Under a drone's tank, one cross bar carries a swinging spray boom at each end. From the bar's middle, x right and y rearward, it is clamped in 14 mm cradles at x = ±148 mm. The booms swivel on upright axes at (229, 25) and (-229, -25) mm. Each swivel has a socket for 14 mm tube, pointing back toward the bar at 30° to x. The socket's bottom is 12 mm from the axis and its mouth 32 mm, with an upright M3 bolt at 24 mm. Someone may push on a nozzle, 495 mm beyond the swivel, with 50 N in any direction, and nothing may bend for good. The bar is sprayed and rinsed daily; 100 a year are needed.

The two sockets point 30° off the bar's line, in opposite senses, so one tube with a bend near each end joins them. The corners lie at x = ±186 mm. With a bend radius of 30 mm, the tube is round and straight again before it enters the socket.

The push bends the bar most at the cradle: 50 N x 576 mm = 28.8 N·m. A tube of 14 x 2 mm has 199 mm³, which gives 145 MPa. I drill no holes there. The only ones are 3.4 mm, for the socket bolts. If the socket gave no help, the stress there would be 26.0 N·m / 134 mm³ = 194 MPa, still below the 240 MPa of 6061-T6.

Hard T6 tube would crack at this radius, so the bar is bent soft and then aged. Drilling comes after bending, so that both holes are upright, and anodising comes last.

The part in OpenSCAD (millimetres):

```openscad
// Boom bar.

$fn = 96;

CLEAR_3 = 3.4;
BOOM_D = 14;
BOOM_BEND_R = 30;
BOOM_BAR_WALL = 2;
BOOM_BEND_X = 186;
BOOM_SWEEP = 30;
BOOM_STUB = 50;
KNUCKLE_SEAT = 12;
KNUCKLE_BOLT_X = 24;

BEND_STEPS = 16;
eps = 0.01;

function polar(r, angle) = [r * cos(angle), r * sin(angle)];

// Right half of the path, as [x, y, heading]: the bend, then the end of the stub.
function half_path(stub) =
    let (
        start = BOOM_BEND_X - BOOM_BEND_R * tan(BOOM_SWEEP / 2),
        end = [BOOM_BEND_X, 0] + polar(stub, BOOM_SWEEP)
    )
    [
        for (i = [0:BEND_STEPS])
            let (a = BOOM_SWEEP * i / BEND_STEPS)
            [start + BOOM_BEND_R * sin(a), BOOM_BEND_R * (1 - cos(a)), a],
        [end[0], end[1], BOOM_SWEEP]
    ];

// The bar under the tank: its left end is swept forward, its right end back.
function boom_bar_path(stub) =
    let (half = half_path(stub))
    [
        for (i = [len(half) - 1:-1:0]) [-half[i][0], -half[i][1], half[i][2]],
        for (p = half) p
    ];

// Round rod along a flat path of [x, y, heading].
module bent_rod(path, d) {
    n = $fn;
    last = len(path) - 1;
    points = [
        for (p = path, j = [0:n - 1])
            let (b = 360 * j / n, s = d / 2 * cos(b))
            [p[0] - s * sin(p[2]), p[1] + s * cos(p[2]), d / 2 * sin(b)]
    ];
    faces = [
        [for (j = [0:n - 1]) j],
        for (i = [0:last - 1], j = [0:n - 1])
            let (k = (j + 1) % n)
            [i * n + j, (i + 1) * n + j, (i + 1) * n + k, i * n + k],
        [for (j = [n - 1:-1:0]) last * n + j]
    ];
    polyhedron(points, faces, convexity = 4);
}

module bent_tube(stub, d, wall) {
    difference() {
        bent_rod(boom_bar_path(stub), d);
        bent_rod(boom_bar_path(stub + eps), d - 2 * wall);
    }
}

module bar() {
    bolt = [BOOM_BEND_X, 0] + polar(BOOM_STUB - KNUCKLE_BOLT_X, BOOM_SWEEP);
    difference() {
        bent_tube(BOOM_STUB - KNUCKLE_SEAT, BOOM_D, BOOM_BAR_WALL);
        for (side = [-1, 1])
            translate(side * bolt)
                cylinder(d = CLEAR_3, h = BOOM_D + 2, center = true);
    }
}

bar();
```
